This cover closes the rear of a servo motor over its encoder and inner plugs, to IP65 and at up to 100 °C. Its datum is the joint with the rear shield, on the shaft's axis, seen from the shaft end: a 67.96 mm register with an O-ring enters 3.5 mm, a 3 mm dowel stands 2.5 mm proud at (12, 36.5) mm, and M3 threads lie at (-23, 35.5) mm and its three quarter turns. The motor's 220 V wires are plugged in under the cap, so this joint must also earth it, through bare metal. The encoder and its wiring need a radius of 31 mm to a depth of 36 mm. On top, 37.5 mm above the axis, sits a 37 mm wide lead cover with four M3 screws, 13 mm apart along the axis and 28 across, centred 27.5 mm back and reaching 3.7 mm in; plugs of 15.3 x 4.6 mm must pass beneath it. Keys for M6 screws on a 90 mm circle pass the corners. Length is limited to 65 mm, and 20,000 are needed yearly.

A deep cup with a flat pad on one side suits die casting in A380. It draws straight off its core, with 0.8 degrees of draft outside and 1.6 inside, and behind the machined joint the round wall is about 2.6 to 3.1 mm thick. At 45 mm long it leaves the wiring 42.5 mm of depth.

The working faces are machined. The joint is faced and bored to 68 mm for 4.5 mm, so the O-ring meets a turned surface, with a 0.5 mm lead-in. The pad is milled flat for the lead cover's gasket.

A 12 x 18 mm window lets the plugs through end-on; its edge is chamfered to spare the wires. The four M3 holes in the pad are blind, 5.5 mm deep, and leave about 1.4 mm of metal, so water can't follow the threads inside. The 4 mm foot has its corners cut back for the M6 keys. Powder coating finishes the outside; the joint's face, the bore and the pad are masked, since bare metal at the joint earths the cap.

The part in FreeCAD (millimetres):

```python
"""Encoder cap."""

import FreeCAD as App
import Part
from FreeCAD import Vector
from math import radians, sin, tan

FRAME = 80
HALF = FRAME / 2
RELIEF, RELIEF_STEP = 26.5, 3  # the corners are cut back for the heads of ISO 4762 M6 mounting screws
BODY_SCREW = (22, 35.5)
CAP_SCREW = (-23, BODY_SCREW[1])  # the top screw's head seats clear of the fillet at the outlet pad's root
M3, M4, M6 = 3, 4, 6
TAP_DRILL = {M3: 2.5, M4: 3.3, M6: 5}
CLEAR_M3 = 3.4
LEAD_IN = 0.5
FOOT_DRAFT = 2.5
FLANGE_T = 8
HOUSING_AT, HOUSING_L = -FLANGE_T, 95
SHIELD_AT, SHIELD_T = HOUSING_AT - HOUSING_L, 7
CAP_BORE_D = 68
DOWEL = (12, 36.5)
DOWEL_HOLE_D = 3.1
DOWEL_HOLE = 2.8
CAP_AT, CAP_L, FOOT_T = SHIELD_AT - SHIELD_T, 45, 4
CAP_D, CAP_EDGE_R, CAP_DRAFT = 71, 1.5, 0.8
CAP_ROOM_D, CAP_ROOM_DRAFT, CAP_END_T, CAP_BORE_L = 67.2, 1.6, 2.5, 4.5
PAD_W, PAD_TOP = 37, 37.5
OUTLET_AT = -137.5
OUTLET_SCREWS = (13, 28)  # along the axis, across it
OUTLET_THREAD, OUTLET_HOLE = 4.5, 5.5  # blind
WINDOW, WINDOW_X, WINDOW_R = (12, 18), -3, 3  # passes the leads' inner plugs


def lean(height, angle):
    """How far a face with this draft moves over a height."""
    return abs(height) * tan(radians(angle))


def pinwheel(point):
    """A point and its three quarter turns about the axis."""
    x, y = point
    return [(x, y), (-y, x), (-x, -y), (y, -x)]


def rounded(corners):
    """A closed wire through (point, corner radius) pairs; radius 0 leaves a corner sharp."""
    ends, arcs = [], []
    for i, (p, radius) in enumerate(corners):
        if not radius:
            ends.append((p, p))
            arcs.append(None)
            continue
        to_last = (corners[i - 1][0] - p).normalize()
        to_next = (corners[(i + 1) % len(corners)][0] - p).normalize()
        half_angle = to_last.getAngle(to_next) / 2
        reach = radius / tan(half_angle)
        start, end = p + to_last * reach, p + to_next * reach
        middle = p + (to_last + to_next).normalize() * (radius / sin(half_angle) - radius)
        ends.append((start, end))
        arcs.append(Part.Arc(start, middle, end).toShape())
    edges = []
    for i, arc in enumerate(arcs):
        if arc:
            edges.append(arc)
        edges.append(Part.LineSegment(ends[i][1], ends[(i + 1) % len(ends)][0]).toShape())
    return Part.Wire(edges)


def half_section(points):
    """A closed section for revolving about Z, from (radius, z) or (radius, z, corner radius)."""
    return Part.Face(rounded([(Vector(p[0], 0, p[1]), p[2] if len(p) == 3 else 0) for p in points]))


def turned(points):
    """The half section revolved about Z."""
    return half_section(points).revolve(Vector(0, 0, 0), Vector(0, 0, 1), 360)


def drafted(outline, height, angle):
    """The outline drawn out by a height, with sides that lean in by a draft angle."""
    return Part.makeLoft([outline(0, 0), outline(height, lean(height, angle))], True, True)


def body_corner(inset):
    """One relieved corner of the body, from the right side to the top, as (x, y, corner radius)."""
    side, relief = HALF - inset, RELIEF - inset
    step = RELIEF + RELIEF_STEP - inset * tan(radians(22.5))
    outer_r, inner_r = 0.8 - inset, 2.5 + inset
    return [(side, relief, outer_r), (step, relief, inner_r), (relief, step, inner_r), (relief, side, outer_r)]


def body_outline(z, inset):
    """The square with relieved corners that the shield and the cap's foot share."""
    corners = []
    for k in range(4):
        for x, y, radius in body_corner(inset):
            corners.append((Vector(*pinwheel((x, y))[k], z), radius))
    return rounded(corners)


OUTLET = Vector(0, PAD_TOP, OUTLET_AT - CAP_AT)


def cap_room():
    """The cored inside of the cap."""
    r, end = CAP_ROOM_D / 2, CAP_END_T - CAP_L
    return turned([(0, 0), (r, 0), (r - lean(end, CAP_ROOM_DRAFT), end, 1.5), (0, end)])


def pad_outline():
    """The pad for the outlet, seen from above; its sides have the cap's draft."""
    root, end = PAD_W / 2 + lean(CAP_L - FOOT_T, CAP_DRAFT), PAD_W / 2
    return Part.Face(rounded([
        (Vector(-root, PAD_TOP, -FOOT_T), 0),
        (Vector(-end, PAD_TOP, -CAP_L), CAP_EDGE_R + 1),
        (Vector(end, PAD_TOP, -CAP_L), CAP_EDGE_R + 1),
        (Vector(root, PAD_TOP, -FOOT_T), 0),
    ]))


def cap_outside():
    """Foot, cup and pad as one solid."""
    root = CAP_D / 2 + lean(CAP_L - FOOT_T, CAP_DRAFT)
    foot = drafted(body_outline, -FOOT_T, FOOT_DRAFT)
    cup = turned([(0, 0), (root + 1.5, 0), (root + 1.5, -FOOT_T), (root, -FOOT_T, 0.8), (CAP_D / 2, -CAP_L, CAP_EDGE_R), (0, -CAP_L)])
    pad = pad_outline().extrude(Vector(0, -PAD_TOP / 2, 0))
    body = foot.fuse(cup).removeSplitter().fuse(pad).removeSplitter()
    # the long edges where the pad's sides meet the cup; the fillet runs on along the pad's root
    pad_root = [e for e in body.Edges
                if e.BoundBox.ZLength > CAP_L / 2 and PAD_TOP / 2 < e.CenterOfMass.y < PAD_TOP - 1]
    return body.makeFillet(0.8, pad_root)


bore = CAP_BORE_D / 2
down = Vector(0, 0, -1)
cap = cap_outside()
cap = cap.cut(cap_room())
cap = cap.cut(turned([(0, 0), (bore + LEAD_IN, 0), (bore, -LEAD_IN), (bore, -CAP_BORE_L), (0, -CAP_BORE_L)]))
for x, y in pinwheel(CAP_SCREW):
    cap = cap.cut(Part.makeCylinder(CLEAR_M3 / 2, FOOT_T, Vector(x, y, 0), down))
cap = cap.cut(Part.makeCylinder(DOWEL_HOLE_D / 2, DOWEL_HOLE, Vector(*DOWEL, 0), down))

window_l, window_w = WINDOW
window_z = OUTLET.z + WINDOW_X
window = Part.makeBox(window_w, PAD_TOP / 3, window_l, Vector(-window_w / 2, PAD_TOP - PAD_TOP / 3, window_z - window_l / 2))
window = window.makeFillet(WINDOW_R, [e for e in window.Edges if e.BoundBox.YLength > 1])
cap = cap.cut(window).removeSplitter()
rim = [e for e in cap.Edges
       if abs(e.CenterOfMass.y - PAD_TOP) < 0.01
       and abs(e.CenterOfMass.x) < window_w / 2 + 0.01
       and abs(e.CenterOfMass.z - window_z) < window_l / 2 + 0.01]
cap = cap.makeChamfer(LEAD_IN, rim)

for amount, d in ((OUTLET_THREAD, M3), (OUTLET_HOLE, TAP_DRILL[M3])):
    for along in (-OUTLET_SCREWS[0] / 2, OUTLET_SCREWS[0] / 2):
        for across in (-OUTLET_SCREWS[1] / 2, OUTLET_SCREWS[1] / 2):
            cap = cap.cut(Part.makeCylinder(d / 2, amount, OUTLET + Vector(across, 0, along), Vector(0, -1, 0)))

result = cap.removeSplitter()
Part.show(result)
```
